Below the scanning slot at each end of a mobile robot, this visible cover closes the gap between the frame and the outer shell. With the origin on the floor at the robot's centre, in mm: the frame's end plate lies at z 114 to 124, its edge 285 from the centre and 190 from the centreline, with M4 screws from below at x/y 150/±172 and 260/±82. The shell's inside follows a radius of 292 and flats at y ±197; its window opens above z 113 and ahead of x 111. The slot begins at z 134. A scanner, 102 wide, rises through the part from x 179 to 282, and a 3 mm ABS wall stands on it behind the scanner. Uprights and cables need the space inside the line 100/±185, 142/±124, 142/±90, 166/±68. It is wiped with isopropanol and carries only a hand's push; 200 a year.

The part has to look solid, hide the plate's edge and give the wall a flat to stand on. I rout it from ABS plate, which bonds to the ABS wall with solvent, and paint it; at 200 a year that needs no mould.

It is 25 mm high. The upper 10 mm lie on the end plate. A rim 4 mm wide hangs 15 mm down outside it, covers the plate's edge and ends 5 mm below it, out of sight behind the shell. The outside stays 1.5 mm clear of the shell's inner face, and the back ends at x 100, hidden behind the window's edge.

The scanner's opening has 1 mm of play all round. Ahead of it 7 mm of material remains, so the part stays a closed ring. Four holes, 5 mm wide and 7 deep, take threaded inserts and leave 3 mm under the visible face. That face's edge has a 0.8 mm chamfer.

The part in build123d (millimetres):

```python
"""Sill. x and y start at the robot's centre; z = 0 is the sill's underside, 109 above the floor."""

from functools import cache
from build123d import *

LENGTH = 590
WIDTH = 400
CORNER_R = 30
INSET = 4.5  # from the shell's outside to the sill's
SILL_Z = 109
SLOT_Z0 = 134
SILL_EDGE = 0.8
BLUE_X = 100  # the sill begins here, behind the shell
SILL_RIM = 4
PLATE_T = 10
END_Z = 114
UPRIGHT_X = 140
SCANNER_BACK_X = 179
SCANNER_L = 103
SCANNER_W = 102
INSERT_HOLE = 5
UP = (0, 0, 1)
STAND = (Align.CENTER, Align.CENTER, Align.MIN)
CUT = Mode.SUBTRACT


def pair(x, y):
    return [(x, y), (x, -y)]


SILL_SCREWS = pair(150, 172) + pair(260, 82)


@cache
def plan(inset=0.0, beyond=None):
    """The robot's outline from above; with beyond, only what lies ahead of that x."""
    with BuildSketch() as outline:
        Circle(LENGTH / 2 - inset)
        Rectangle(2 * LENGTH, WIDTH - 2 * inset, mode=Mode.INTERSECT)
        fillet(outline.vertices(), CORNER_R - inset)
        if beyond is not None:
            with Locations((beyond, 0)):
                Rectangle(LENGTH, LENGTH, align=(Align.MIN, Align.CENTER), mode=Mode.INTERSECT)
    return outline.sketch


@cache
def scanner_plan(play=0.0):
    with BuildSketch() as outline:
        with Locations((SCANNER_BACK_X + SCANNER_L / 2, 0)):
            Rectangle(SCANNER_L + 2 * play, SCANNER_W + 2 * play)
        fillet(outline.vertices().group_by(Axis.X)[-1], 35 + play)
        fillet(outline.vertices().group_by(Axis.X)[0], 8 + play)
    return outline.sketch


@cache
def waist_room(ledge_x):
    """What the sill leaves free for uprights and cables."""
    half = [(0, WIDTH / 2), (BLUE_X, WIDTH / 2), (BLUE_X, 185), (ledge_x, 124), (ledge_x, 90), (166, 68)]
    with BuildSketch() as room:
        Polygon(*[(x, -y) for x, y in half], *half[::-1], align=None)
        fillet([v for v in room.vertices() if v.X > BLUE_X], 8)
    return room.sketch


SILL_BACK_X = UPRIGHT_X + 2
INSERT_DEEP = 7


@cache
def sill_outline():
    return plan(INSET, BLUE_X) - waist_room(SILL_BACK_X) - scanner_plan(1)


@cache
def make_sill():
    seat = END_Z + PLATE_T - SILL_Z
    with BuildPart() as sill:
        extrude(sill_outline(), SLOT_Z0 - SILL_Z, dir=UP)
        chamfer(sill.faces().sort_by(Axis.Z)[-1].outer_wire().edges(), SILL_EDGE)
        extrude(plan(INSET + SILL_RIM), seat, dir=UP, mode=CUT)
        with Locations(*[(x, y, seat) for x, y in SILL_SCREWS]):
            Cylinder(INSERT_HOLE / 2, INSERT_DEEP, align=STAND, mode=CUT)
    return sill.part


result = make_sill()
```
